A small gearmotor tilts a robot's display by driving a fixed acetal gear sector of 60 teeth, module 0.8, 20° pressure angle and 4 mm face, at 31.2 mm between centres; this is the gear on the motor's shaft. The shaft is 5 mm in diameter with a flat 2 mm from its centre along the last 7 mm, and the sector's face lies from 0.5 to 4.5 mm from the shaft's end. It passes 0.32 N m at about 17 rpm, up to 0.45 N m when the motor's clutch slips, runs dry indoors, and 20,000 are needed each year.

Centre distance and module leave 18 teeth: 0.8 × (60 + 18) / 2 = 31.2 mm. What remains open is material, width and the hold on the shaft.

Nylon runs well dry against acetal, though its glass filling can wear the sector; at this slow speed heat is no issue. At 0.45 N m the tooth force is 0.45 / 0.0072 = 62 N. On the sector's 4 mm face that would bend a standard tooth, with its rounded root, with about 63 MPa. With sharp roots these teeth would be only 1.22 mm thick there, and see about 95 MPa even before the notch effect of the corner; moist glass-filled nylon breaks at roughly 100 MPa. So the roots have a radius of 0.3 mm: it thickens them to 1.35 mm and lowers the stress to about 73 MPa, before a much milder notch effect, which the glass filling is there to carry, and stays clear of the sector's tips.

The gear is 7 mm wide, more than the sector, so that it covers the whole flat. The flat carries the torque, and its edge sees roughly 61 MPa at the rated load; a shorter gear would raise that. It also covers the sector with 0.5 mm to spare on one side and 2.5 mm on the other.

The bore is 5.05 mm, a slip fit, and two-part epoxy on degreased faces keeps the gear from sliding off; retaining compound cures between metals and hardly grips nylon. Moulding forms teeth and flat in one shot.

The model, in build123d:

```python
"""Tilt pinion. The flat carries the torque, and two-part epoxy keeps it on"""

import math
from build123d import *

COARSE = 0.8
TILT_PINION_Z = 18
ROOT_R = 0.3  # sharp roots would come close to breaking when the clutch slips


def sin(angle):
    return math.sin(math.radians(angle))


def cos(angle):
    return math.cos(math.radians(angle))


def polar(r, angle):
    return r * cos(angle), r * sin(angle)


def outline(*items):
    """A face through corners (x, y) or (x, y, radius); a list of three points is an arc, a longer one a spline."""
    runs = [[Vector(*p[:2]) for p in (item if isinstance(item, list) else [item])] for item in items]
    edges = []
    for run, following in zip(runs, runs[1:] + runs[:1]):
        if len(run) > 1:
            edges.append(Edge.make_three_point_arc(*run) if len(run) == 3 else Edge.make_spline(run))
        if (run[-1] - following[0]).length > 1e-6:
            edges.append(Edge.make_line(run[-1], following[0]))
    face = Face(Wire(edges))
    for x, y, radius in (item for item in items if isinstance(item, tuple) and len(item) == 3):
        face = face.fillet_2d(radius, [min(face.vertices(), key=lambda v: math.hypot(v.X - x, v.Y - y))])
    return face if face.normal_at().Z > 0 else Face(Wire([e.reversed() for e in face.outer_wire().order_edges()][::-1]))


def flatted(d, flat, both=False):
    """A circle with a flat at y = flat, or one on each side."""
    x = math.sqrt(d * d / 4 - flat * flat)
    return outline([(x, -flat), (d / 2, 0), (x, flat)], [(-x, flat), (-d / 2, 0), (-x, -flat)]) if both else outline([(-x, flat), (0, -d / 2), (x, flat)])


def teeth(module, count, shift=0, turn=0, which=None, corner=0):
    """The flanks of 20-degree involute teeth, with 0.1 of backlash a pair; the first tooth points along turn, and corner is the radius at feet that reach below the base circle."""
    pitch_r = module * count / 2
    base, root, tip = pitch_r * cos(20), pitch_r + module * (shift - 1.25), pitch_r + module * (shift + 1)
    involute = lambda r: math.sqrt(max(r * r / base**2 - 1, 0)) - math.acos(min(base / r, 1))
    half = lambda r: math.degrees((module * (math.pi / 2 + 2 * shift * math.tan(math.radians(20))) - 0.05) / (2 * pitch_r) + involute(pitch_r) - involute(r))
    low = max(base, root) if base > root + 0.1 else root
    items = []
    for k in which or range(count):
        flank = lambda s: [polar(r, turn + 360 * k / count + s * half(r)) for r in (low, (low + tip) / 2, tip)]
        foot = lambda s: [(*polar(root, turn + 360 * k / count + s * half(low)), *([corner] if corner else []))] if low > root else []
        items += [*foot(-1), flank(-1), flank(1)[::-1], *foot(1)]
    return items


def prism(face, root, tip, draft=0):
    """The face at height root, drawn out to tip; with draft it narrows on the way."""
    face = Pos(0, 0, root) * face
    if not draft:
        return Solid.extrude(face, (0, 0, tip - root))
    if tip > root:
        return Solid.extrude_taper(face, (0, 0, tip - root), draft)
    return prism(Pos(0, 0, -root) * face, root, 2 * root - tip, draft).mirror(Plane.XY.offset(root))


def cut(solids):
    add(solids, mode=Mode.SUBTRACT)


with BuildPart() as part:
    extrude(outline(*teeth(COARSE, TILT_PINION_Z, corner=ROOT_R)), 7)
    cut(prism(flatted(5.05, 2.03), 0, 7))

result = part.part
```
